We need the outer cover of the figure's left shoulder, fixed to the trunk while the arm swings inside it.

Datum is the arm's cross axis at the figure's middle plane; x runs to the tail, z up. The trunk's foam flank is given as a surface. The arm hangs in the plane 216 mm to the left. Its hub is 31.75 mm square and ends at 233 mm. Its bone, a 25.4 mm tube, leans 5 degrees forward and swings 12 degrees each way. Below z = -146 a stretch sleeve takes over, and it needs 18 mm of your surface to grip. A separate piece closes the armpit: the inner side ahead of x = 92 and below z = -50. Stay within 330 mm of the middle plane. Visitors lean on it, rain or shine. 60 a year.

The cover has to look like muscle and be hollow where the arm moves. Self-skinning foam from a two-part mould gives both, with a weatherproof surface.

The pocket follows the swing. It is about 62 mm wide at the hub, whose corners sweep a 22 mm radius, and it widens downward to about 95 mm, where the bone passes with 2 to 4 mm to spare. It ends 237 mm out, 4 mm beyond the hub. Outside it, up to about 60 mm of foam is left to lean on.

The piece wraps over the arm to the trunk, except at the armpit, which is left open so that the arm can be fitted first. Its back copies the trunk's surface, 0.5 mm tight for glue. It stops at z = 120, before the edge gets too thin to mould. At the bottom it ends level at -146, with a smooth band for the sleeve.

The model, in FreeCAD:

```python
"""Shoulder skin left, in the figure's own coordinates: the brief's datum lies at x = -630, y = 0, z = 1010, and the figure's left is -y."""

import math
import FreeCAD as App
import Part
from FreeCAD import Vector

SHOULDER = (-630, 1010)
ARM_Y = 216
BODY = [
    (1041, 686, 1035, 672, 6, 2, 0.5), (1034, 706, 1018, 674, 15, 2, 0.5), (1012, 734, 985, 683, 24, 2, 0.5), (955, 775, 925, 703, 36, 2, 0.5),
    (810, 866, 790, 740, 62, 2, 0.5), (680, 950, 670, 768, 92, 2, 0.5), (560, 1032, 560, 772, 125, 2.1, 0.5), (440, 1118, 440, 748, 160, 2.2, 0.5),
    (320, 1192, 320, 715, 192, 2.2, 0.5), (180, 1265, 180, 678, 220, 2.3, 0.5), (20, 1332, 20, 680, 238, 2.3, 0.5), (-130, 1366, -130, 700, 248, 2.3, 0.5),
    (-280, 1371, -290, 735, 250, 2.3, 0.5), (-420, 1358, -450, 778, 238, 2.3, 0.5), (-530, 1336, -600, 830, 214, 2.3, 0.5), (-600, 1325, -710, 915, 182, 2.3, 0.5),
    (-645, 1335, -790, 1060, 152, 2.3, 0.5), (-675, 1362, -880, 1215, 122, 2.3, 0.5), (-705, 1410, -935, 1345, 102, 2.3, 0.5), (-738, 1500, -953, 1455, 92, 2.3, 0.5),
    (-765, 1640, -968, 1545, 90, 2.3, 0.5), (-788, 1760, -988, 1590, 95, 2.3, 0.5), (-850, 1862, -1020, 1607, 103, 2.4, 0.52), (-965, 1940, -1065, 1610, 108, 2.6, 0.55),
    (-1090, 1955, -1130, 1617, 104, 2.8, 0.58), (-1200, 1925, -1215, 1634, 90, 2.8, 0.62), (-1290, 1872, -1290, 1644, 74, 2.8, 0.66), (-1350, 1835, -1345, 1662, 66, 2.7, 0.7),
    (-1400, 1803, -1396, 1694, 65, 2.6, 0.74), (-1431, 1772, -1427, 1702, 55, 2.6, 0.75), (-1447, 1744, -1444, 1701, 36, 2.4, 0.65), (-1454, 1724, -1453, 1706, 12, 2, 0.5)]
ARM = [(-622, 1168, -578, 1168, 8, 2, 0.5), (-680, 1120, -520, 1125, 38, 1.7, 0.5), (-728, 1040, -495, 1040, 68, 1.8, 0.5), (-738, 960, -505, 950, 78, 2, 0.5),
       (-724, 880, -552, 870, 68, 2.2, 0.5), (-716, 810, -578, 780, 58, 2.2, 0.5), (-720, 772, -598, 690, 55, 2.2, 0.5), (-736, 753, -652, 634, 54, 2.2, 0.5),
       (-773, 748, -753, 640, 52, 2.2, 0.5), (-828, 750, -823, 662, 45, 2.2, 0.5), (-870, 757, -870, 678, 43, 2.3, 0.5), (-912, 770, -908, 688, 63, 2.8, 0.5),
       (-935, 768, -928, 696, 69, 3, 0.5), (-947, 763, -942, 702, 68, 3.2, 0.5)]
SHOULDER_ROWS = (0, 5)
ARMPIT = (-538, 960)
SHOULDER_TOP = 1130
BODY_RELIEF = dict(
    swells=[(-615, 1125, 250, 165, 48, 50), (-330, 1010, 230, 150, 80, 8), (170, 1085, 270, 190, -25, 40), (-760, 1000, 150, 60, 110, -10), (-800, 1430, 260, 80, 103, 9),
            (-1120, 1926, 165, 40, 8, 22), (-1148, 1868, 80, 52, 5, -22), (-1078, 1868, 60, 34, 90, 9), (-1005, 1880, 45, 55, 0, -7), (-1060, 1730, 150, 80, 8, 12),
            (-1125, 1795, 100, 30, 5, 4), (-1300, 1835, 130, 32, 38, 9), (-1398, 1772, 30, 14, 38, -9), (-1270, 1780, 80, 40, 38, -6)])
ARM_RELIEF = dict(swells=[(-655, 950, 110, 70, 85, 8)], folds=[([(-740, 772), (-690, 745), (-640, 700)], 14, 6), ([(-725, 1005), (-665, 1058), (-570, 1045)], 14, 3)],
                  wrinkles=[(-790, 700, 90, 170, 24, 1.5)], step=8)
UPPER_ARM_GAP = (798, 864)
BOND = -0.5  # the cover is glued to the trunk, pressed so far into it
ARM_HUB = (31.75, 34)
SHOULDER_POCKET = [(SHOULDER[0] + x, SHOULDER[1] + z) for x, z in ((-28, 28), (28, 28), (34, -150), (-62, -150))]  # the bone swings in it


def running(lengths):
    """The running total of the lengths, from 0."""
    marks = [0]
    for length in lengths:
        marks.append(marks[-1] + length)
    return marks


def stretch(marks, s):
    """The index of the stretch between marks in which s lies."""
    return min(sum(m <= s for m in marks), len(marks) - 1) - 1


def flow(rows, step, span=None):
    """Rows at even steps on a smooth curve through the given ones; span keeps the stretch between two of them."""
    runs = [math.hypot((math.dist(a[:2], b[:2]) + math.dist(a[2:4], b[2:4])) / 2, a[4] - b[4]) for a, b in zip(rows, rows[1:])]
    rates = [[(v - u) / h for u, v in zip(a, b)] for a, b, h in zip(rows, rows[1:], runs)]
    slopes = [rates[0], *([(p * k + q * h) / (h + k) for p, q in zip(a, b)] for a, b, h, k in zip(rates, rates[1:], runs, runs[1:])), rates[-1]]
    marks = running(runs)
    first, last = (marks[i] for i in span or (0, -1))
    count, out = max(round((last - first) / step), 12), []
    for i in range(count + 1):
        s = first + (last - first) * i / count
        k = stretch(marks, s)
        t, h = (s - marks[k]) / runs[k], runs[k]
        out.append([(1 + 2 * t) * (1 - t) ** 2 * a + t * (1 - t) ** 2 * h * p + t * t * (3 - 2 * t) * b + t * t * (t - 1) * h * q
                    for a, b, p, q in zip(rows[k], rows[k + 1], slopes[k], slopes[k + 1])])
    return out


def arch(row, count):
    """Evenly spaced points (x, y, z) of half a section, each with its outward normal."""
    x0, z0, x1, z1, half, full, mid = row
    depth, fine = math.hypot(x1 - x0, z1 - z0), []
    for k in range(241):
        c, s = math.cos(k * math.pi / 240), math.sin(k * math.pi / 240) * (k < 240)
        r = (abs(c) ** full + s ** full) ** (-1 / full)
        fine.append((depth * (mid - r * c * (mid if c > 0 else 1 - mid)), half * r * s))
    run = running([math.dist(a, b) for a, b in zip(fine, fine[1:])])
    ux, uz, out = (x1 - x0) / depth, (z1 - z0) / depth, []
    for j in range(count + 1):
        k = stretch(run, run[-1] * j / count)
        (a, b), (c, d), h = fine[k], fine[k + 1], run[k + 1] - run[k]
        t = (run[-1] * j / count - run[k]) / h
        u, y = a + (c - a) * t, (b + (d - b) * t) * (j < count)
        out.append(((x0 + ux * u, y, z0 + uz * u), (ux * (b - d) / h, (c - a) / h, uz * (b - d) / h)))
    return out


def relief(x, z, swells=(), folds=(), wrinkles=()):
    """How far muscles, folds and wrinkles lift the flank at x, z."""
    lift = 0
    for cx, cz, long, broad, slope, height in swells:
        c, s = math.cos(math.radians(slope)), math.sin(math.radians(slope))
        lift += height * max(1 - (((x - cx) * c + (z - cz) * s) / long) ** 2 - (((z - cz) * c - (x - cx) * s) / broad) ** 2, 0) ** 2
    for line, broad, depth in folds:
        shares = [min(max(((x - a) * (c - a) + (z - b) * (d - b)) / ((c - a) ** 2 + (d - b) ** 2), 0), 1) for (a, b), (c, d) in zip(line, line[1:])]
        off = min(math.hypot(x - a - t * (c - a), z - b - t * (d - b)) for t, (a, b), (c, d) in zip(shares, line, line[1:]))
        ends = min(math.dist((x, z), line[0]), math.dist((x, z), line[-1]))
        lift -= depth * max(1 - (off / broad) ** 2, 0) ** 2 * min(ends / (4 * broad), 1)
    for cx, cz, first, last, pitch, depth in wrinkles:
        r = math.hypot(x - cx, z - cz)
        lift -= depth * (1 - math.cos(2 * math.pi * (r - first) / pitch)) / 2 * min(max((last - r) / pitch, 0), 1) * (r > first)
    return lift


def flank(rows, step, span=None, grown=0, **details):
    """The points of one side of a sculpted form, section by section."""
    sections = flow(rows, step, span)
    count = max(round(max(1.2 * (math.dist(r[:2], r[2:4]) / 2 + r[4]) for r in sections) * 1.3 / step), 12)
    out = []
    for row in sections:
        points = []
        for j, (p, n) in enumerate(arch(row, count)):
            fade = min(max(n[1], 0) * 1.6, 1) ** 2 * (0 < j < count)
            points.append((p[0] + n[0] * grown, (p[1] + n[1] * grown + relief(p[0], p[2], **details) * fade * min(row[4] / 40, 1)) * (0 < j < count), p[2] + n[2] * grown))
        out.append(points)
    return out


def spline(points):
    curve = Part.BSplineCurve()
    curve.interpolate(Points=points, Parameters=[float(i) for i in range(len(points))])
    return curve.toShape()


def sculpt(rows, side=1, y=0, **how):
    """The solid half of a sculpted form, on one side of the plane at y; side 0 gives both."""
    wires = []
    for points in flank(rows, **how):
        there = [Vector(a, y + (side or 1) * b, c) for a, b, c in points]
        if side:
            back = Part.LineSegment(there[-1], there[0]).toShape()
        else:
            back = spline([Vector(a, y - b, c) for a, b, c in reversed(points)])
        wires.append(Part.Wire([spline(there), back]))
    return Part.makeLoft(wires, True, False, False, 8)


def slab(outline, y0, y1):
    """An outline in x, z, drawn out from y0 to y1."""
    points = [Vector(x, y0, z) for x, z in outline]
    return Part.Face(Part.makePolygon(points + points[:1])).extrude(Vector(0, y1 - y0, 0))


def block(a, b):
    return Part.makeBox(*(abs(p - q) for p, q in zip(a, b)), Vector(*map(min, a, b)))


def xz(point, y=0):
    return (point[0], y, point[1])


def carve(form, *rooms):
    for room in rooms:
        form = form.cut(room)
    return max(form.removeSplitter().Solids, key=lambda s: s.Volume)


def trunk_outside(grown):
    """The trunk's surface, to which the cover's back is hollowed."""
    return sculpt(BODY, side=0, span=(6, 17), step=22, grown=grown, swells=BODY_RELIEF["swells"])


def layer(low, high):
    return block((-1500, -400, low), (1100, 400, high))


def make_shoulder_skin_left():
    """Glued to the trunk; hub and bone swing inside."""
    outside, inside = (sculpt(ARM, side, -ARM_Y, span=SHOULDER_ROWS, **ARM_RELIEF) for side in (-1, 1))
    deep, zone, armpit = ARM_HUB[1] / 2 + 4, layer(UPPER_ARM_GAP[1], SHOULDER_TOP), block((-800, -400, UPPER_ARM_GAP[1]), xz(ARMPIT))
    form = outside.common(zone).fuse(inside.common(zone.cut(armpit))).removeSplitter()
    return carve(form, trunk_outside(BOND), slab(SHOULDER_POCKET, -ARM_Y - deep, 0))


result = make_shoulder_skin_left()
Part.show(result)
```
